The loose steel pan of a precision balance lies on four soft supports, one near each corner. Please design that support; we use 8,000 a year.

It sits on a cast aluminium post, 16 mm across at the top, which is the datum. The post's hole tapers from 9 mm at the top to 8 mm at 10 mm depth, then opens to 10 mm. The pan's underside is 5 mm above the datum. Two sides of its skirt pass 20.5 mm from the post's axis, and the support must centre the pan by them. The pan's inner edge has a 1.5 mm radius.

The housing's collar round the post is 25.6 mm across and ends 3.5 mm below the datum; the roof around it is 7.5 mm below. Post and support sink 2 mm in an overload and must not touch either.

Full load over one support is 159 N, and someone leaning there presses with up to 800 N. Static charge must drain from pan to post. Expect water and 70% ethanol. The support is fitted without tools.

Soft, conductive and proof against water and ethanol points to EPDM in a carbon-filled grade, compression moulded. The mould parts at the rim, and the small barb strips out because the rubber gives.

The top is a disc 40 mm across. That leaves 0.5 mm to the skirt on each side, so the pan drops on easily yet stays centred. Its upper edge is rounded to 3 mm; a sharp one would ride on the pan's 1.5 mm inner radius and lift it. The disc is 5 mm thick over the post, where 159 N on 137 mm² gives 1.2 MPa. Someone leaning with 800 N brings 5.8 MPa, which squeezes a grade of 60 Shore A by about 2 mm.

A rim hangs 2.5 mm below the post's top, well outside the collar, so drips stay out of the opening. After sinking 2 mm it is still 3 mm above the roof; under 800 N the squeeze takes another 2 mm and leaves about 1 mm. A flat underside would not clear the collar under 800 N: sinking leaves 1.5 mm there, and the pan pushes the overhang down by the 2 mm of squeeze as well, about 0.5 mm too far. So the underside is recessed 2 mm deep, from the post's edge at 16 mm out to 34 mm diameter; the disc is 3 mm thick there and stays about 1.5 mm clear.

The stem follows the hole's taper. Its 8.8 mm barb squeezes through the 8 mm throat and catches beneath it, and a 6.8 mm tip leads it in.

The part in CadQuery (millimetres):

```python
"""Damper. Its top carries the pan, its rim centres the skirt, and its barb catches under the socket."""

import cadquery as cq

PAN_T = 1.5
PAN_Z = 126
DAMPER_D = 40
DAMPER_Z = 119.5
SOCKET_Z = 109.5
POST_D = 16
RECESS = 2  # keeps the underside off the housing's collar when the disc is squeezed

r, top, neck = DAMPER_D / 2, PAN_Z - PAN_T - DAMPER_Z, SOCKET_Z - DAMPER_Z
damper = (
    cq.Workplane("XZ")
    .polyline([
        (0, neck - 3), (3.4, neck - 3), (4.4, neck - 0.8), (4.4, neck), (4, neck), (4.5, 0),
        (POST_D / 2, 0), (POST_D / 2 + 0.2, RECESS), (r - 3.2, RECESS),
        (r - 2.8, -2.5), (r, -2.5), (r - 0.2, top), (0, top),
    ])
    .close()
    .revolve(360, (0, 0, 0), (0, 1, 0))
    .faces(">Z")
    .edges("%CIRCLE")
    .fillet(3)
)

result = damper
```
